This tube carries a 14 kg induction coil at rest inside a turning heated roller and leads the coil's cables out. Measured from the roller's middle, the coil reaches to 280 mm either way on a 30.1 mm bore; the roller's hollow journals, bored 34 mm, turn round the tube from 282 to 474 mm on the drive side; and two fixed arms, 12 mm thick with 28 mm bores, have their inner faces at 480 mm, each with an M6 locking screw at 486 mm from below. Two cables of 6.9 mm and two of 2.1 mm leave the winding at 185 mm on the drive side, in an 18 mm wide channel, and must come out at that end; the coil reaches 150 °C, and 120 tubes a year are needed.

The tube sits inside the coil's own field, so ordinary steel would be heated by it. Stainless 304 is hardly magnetic, takes up far less of that heat and stands 150 °C.

It is 30 mm outside, to fit the coil, and 20 mm inside, which takes the four cables. In the journals 2 mm stays free all round. Even with all 137 N in the middle, it sags only 137 × 972³ / (48 × 190,000 × 31,900) = 0.43 mm.

The drive side's end is turned to 27.95 mm for its arm. Its shoulder, at 480 mm, sets the tube's place along the roller. A milled flat, 8 mm long, under that arm's locking screw keeps the tube from turning.

The other end slides in its arm, to give the tube room to grow. With both shoulders against the fixed arms, the 960 mm between them would lengthen at 150 °C by up to 960 × 0.000017 × 130 = 2.1 mm, and bend the arms outward. So the shoulder away from the drive side stands at 477 mm, 3 mm short of its arm, and 0.9 mm is still free when the tube is hot. The locking screw at that end is left out, and the tube has no flat there; the drive side's screw alone holds it. The sliding end is turned to 27.8 mm. At 27.95 mm it would grow by 27.95 × 0.000017 × 130 = 0.06 mm in diameter, and could jam in a cool arm with only 0.05 mm of play; at 27.8 mm, 0.14 mm of play is left.

The cables enter by one slot, 18 × 60 mm, between 210 and 270 mm on the drive side. It lies inside the coil's channel, and its length lets them bend in gently. It is cut in the tube's side, near the neutral axis, where it costs little strength.

The part in FreeCAD (millimetres):

```python
"""Coil tube. z runs from the roller's middle toward the drive side; y points down."""

import FreeCAD as App
import Part
from FreeCAD import Vector

X, Y, Z = Vector(1, 0, 0), Vector(0, 1, 0), Vector(0, 0, 1)

RUN = 0.05
COIL_TUBE_D = 30
COIL_END_D = 28
COIL_ARM_Y = 480
SLIDE, GROWTH = 0.2, 3  # the sliding end's play in its arm; the gap from its shoulder to the arm, for the hot tube
LEAD_SLOT = 18
LEAD_SLOT_Y = (219, 261)


def stepped(start, steps, bore=0, edge=0.5):
    """A shaft or bush along z from start: steps are (diameter, z at which it ends); both ends are chamfered."""
    profile, z = [], start
    for d, end in steps:
        profile += [(d / 2, z), (d / 2, end)]
        z = end
    foot, head = profile[0][0], profile[-1][0]
    if edge:
        profile = [(foot - edge, start), (foot, start + edge), *profile[1:-1], (head, z - edge), (head - edge, z)]
    corners = [(bore / 2, start), *profile, (bore / 2, z), (bore / 2, start)]
    face = Part.Face(Part.makePolygon([Vector(r, 0, h) for r, h in corners]))
    return face.revolve(Vector(0, 0, 0), Z, 360)


def slot(width, low, high, depth):
    """A slot along z with round ends centred at low and high, from the yz plane to depth along x."""
    r = width / 2
    edges = [
        Part.LineSegment(Vector(0, r, low), Vector(0, r, high)).toShape(),
        Part.Arc(Vector(0, r, high), Vector(0, 0, high + r), Vector(0, -r, high)).toShape(),
        Part.LineSegment(Vector(0, -r, high), Vector(0, -r, low)).toShape(),
        Part.Arc(Vector(0, -r, low), Vector(0, 0, low - r), Vector(0, r, low)).toShape(),
    ]
    return Part.Face(Part.Wire(edges)).extrude(X * depth)


tube = stepped(-COIL_ARM_Y - 16, [(COIL_END_D - SLIDE, GROWTH - COIL_ARM_Y), (COIL_TUBE_D, COIL_ARM_Y), (COIL_END_D - RUN, COIL_ARM_Y + 16)], bore=COIL_TUBE_D - 10)
corner = Vector(-10, COIL_END_D / 2 - 1, COIL_ARM_Y + 6 - 4)
tube = tube.cut(Part.makeBox(20, COIL_END_D / 2 + 1, 8, corner))  # flat for the drive side's set screw; the sliding end has none
tube = tube.cut(slot(LEAD_SLOT, *LEAD_SLOT_Y, COIL_TUBE_D))  # the leads, in glass sleeves, pass clear of its edges

result = tube
Part.show(result)
```
